We need the rear upright of a wafer prealigner. It joins base and top plate and holds a C-shaped sensor post whose light beam must stay on the wafer's rim.

Datum: spindle axis at deck level; x right, y rear, z up, in mm.

- Base, top face z 7: M4 screws at x -10.75 and 25.75, y 87.5.
- Top plate, underside z 134: M3 screws at the same x, y 89.
- Rear face, y 92, as x/z: sensor post, M4 threads 4/113 and 4/127, 3 mm dowel holes 9.5/109 and -1.5/130.5; covers, M3, -2/20 and 12/20; junction box, M3, -8.3/112 and 18.3/112; amplifier board, M2, -3.25/76.5 and 12.75/76.5.
- Front face, y 83: three lift sensors, M2 at x -13 and -5, z 72, 95 and 116; cable tie, M3, 25/97.5.
- Sensor cable: through at 5/97.5.

The post weighs up to 0.3 kg, centred 60 mm behind the column. Yearly need: 300.

What matters here is that the sensor post goes back to the same place each time. Two 3 mm dowels, pressed into the column 24 mm apart, set its position, and two M4 screws only clamp it.

The load is small: 0.3 x 9.8 x 0.06 = 0.18 N m, or 13 N in screws 14 mm apart. A plain bar of 49 x 9 x 127 mm in 6061-T6 carries that easily. It is milled on both faces, because sensors sit on the front and the post on the rear, and then anodised.

The M4 heads sink 4.2 mm into the front, flush beside the lift sensors, and 4.8 mm of metal stays under them. The foot's M4 threads run up the middle of the 9 mm thickness with 2.5 mm of wall on each side. 

The M2 threads are blind, 4.5 mm deep. A 10 mm hole lets the cable through to the amplifier.

The part in CadQuery (millimetres):

```python
"""Rear column. Stands between the plates and carries the sensor post and the lift's sensors.

The solid's origin is the middle of the foot's front edge, at x 7.5, y 83, z 7 from the spindle's datum.
"""

import cadquery as cq

LIFT, SCAN_LIFT = 38, 23
BODY = 187
BASE_Z = 7
TOP_Z = 140
TOP_T = 6
CEILING_Z = TOP_Z - TOP_T
ROOM_H = CEILING_Z - BASE_Z
COVER_T, COVER_INSET = 1.2, 0.3
SKIN = BODY / 2 - COVER_INSET
WALL = SKIN - COVER_T
COLUMN_X, COLUMN_W, COLUMN_T, COLUMN_PITCH = 7.5, 49, 9, 36.5
COLUMN_Y = WALL - COLUMN_T
COLUMN_TOP = [(COLUMN_X + s * COLUMN_PITCH / 2, 89) for s in (-1, 1)]
COLUMN_FOOT = [(s * COLUMN_PITCH / 2, 0) for s in (-1, 1)]  # from the middle of the foot
REAR_SEAM_X, CABLE_WAY_Z, CABLE_WAY_D = 5, 97.5, 10
REAR_COVER_SCREWS = [(REAR_SEAM_X + s * 7, 20) for s in (-1, 1)]  # (x, z)
CARRIAGE_Z = 77
CARRIAGE_T = 8
CARRIAGE_TOP_Z = CARRIAGE_Z + CARRIAGE_T
FIN_X = -9
LIFT_SENSOR_ZS = (CARRIAGE_Z + 1, CARRIAGE_TOP_Z + LIFT - 1, CARRIAGE_Z + SCAN_LIFT + 1)  # low, high, scan: dark at lift 0 to 1, 37 to 38 and 16 to 24
POST_SCREWS = [(4, 113), (4, 127)]  # (x, z)
POST_DOWELS = [(9.5, 109), (-1.5, 130.5)]
POST_DOWEL = (3, 8)
BOX_SCREWS = [(x, 112) for x in (-8.3, 18.3)]  # (x, z)
AMPLIFIER = (4.75, 82)
AMPLIFIER_HOLES = [(s * 8, -5.5) for s in (-1, 1)]  # from its middle: left, up
COLUMN_TIE = (25, CABLE_WAY_Z)
PIN_PRESS = 0.01  # the holes for the 3 mm dowels are reamed so much under size
SENSOR_SCREWS = [(-4, 6), (4, 6)]
PITCH = {1.6: 0.35, 2: 0.4, 2.5: 0.45, 3: 0.5, 4: 0.7, 6: 1}
CLEAR = {1.6: 1.8, 2: 2.4, 2.5: 2.9, 3: 3.4, 4: 4.5, 6: 6.6}
RECESS = {1.6: 3.3, 2: 4.2, 2.5: 4.8, 3: 6.3, 4: 8}
SUNK = {3: 3.2, 4: 4.2}
FOOT_THREAD, HEAD_THREAD, SENSOR_THREAD = (4, 9), (3, 7.5), (2, 4.5)  # size, depth
UP = (0, 0, 1)
DOWN = (0, 0, -1)
LEFT = (-1, 0, 0)
RIGHT = (1, 0, 0)
BACK = (0, 1, 0)
FRONT = (0, -1, 0)


def on(body, plane, points):
    """Points on a plane, ready for holes into the body."""
    return body.copyWorkplane(cq.Workplane(plane)).pushPoints(points)


def tap(body, plane, points, m, depth):
    """A blind thread; the tap drill runs two pitches further."""
    body = on(body, plane, points).hole(m, depth)
    return on(body, plane, points).hole(m - PITCH[m], depth + 2 * PITCH[m])


foot = cq.Plane((0, COLUMN_T / 2, 0), RIGHT, DOWN)
top = cq.Plane((-COLUMN_X, -COLUMN_Y, ROOM_H), RIGHT, UP)
face = cq.Plane((-COLUMN_X, 0, -BASE_Z), RIGHT, FRONT)
amplifier = cq.Plane((AMPLIFIER[0] - COLUMN_X, COLUMN_T, AMPLIFIER[1] - BASE_Z), LEFT, BACK)
LIFT_SENSORS = [cq.Plane((FIN_X - COLUMN_X, 0, z - BASE_Z), LEFT, FRONT) for z in LIFT_SENSOR_ZS]

column = cq.Workplane("XY").box(COLUMN_W, COLUMN_T, ROOM_H, centered=(True, False, False))
column = tap(column, foot, COLUMN_FOOT, *FOOT_THREAD)
column = tap(column, top, COLUMN_TOP, *HEAD_THREAD)
column = on(column, face, POST_SCREWS).cboreHole(CLEAR[4], RECESS[4], SUNK[4])
column = on(column, face, [*BOX_SCREWS, *REAR_COVER_SCREWS, COLUMN_TIE]).hole(3)
column = on(column, face, POST_DOWELS).hole(POST_DOWEL[0] - PIN_PRESS)
column = tap(column, amplifier, AMPLIFIER_HOLES, *SENSOR_THREAD)
column = on(column, face, [(REAR_SEAM_X, CABLE_WAY_Z)]).hole(CABLE_WAY_D)  # way for the sensor's cable
for place in LIFT_SENSORS:
    column = tap(column, place, SENSOR_SCREWS, *SENSOR_THREAD)

result = column
```
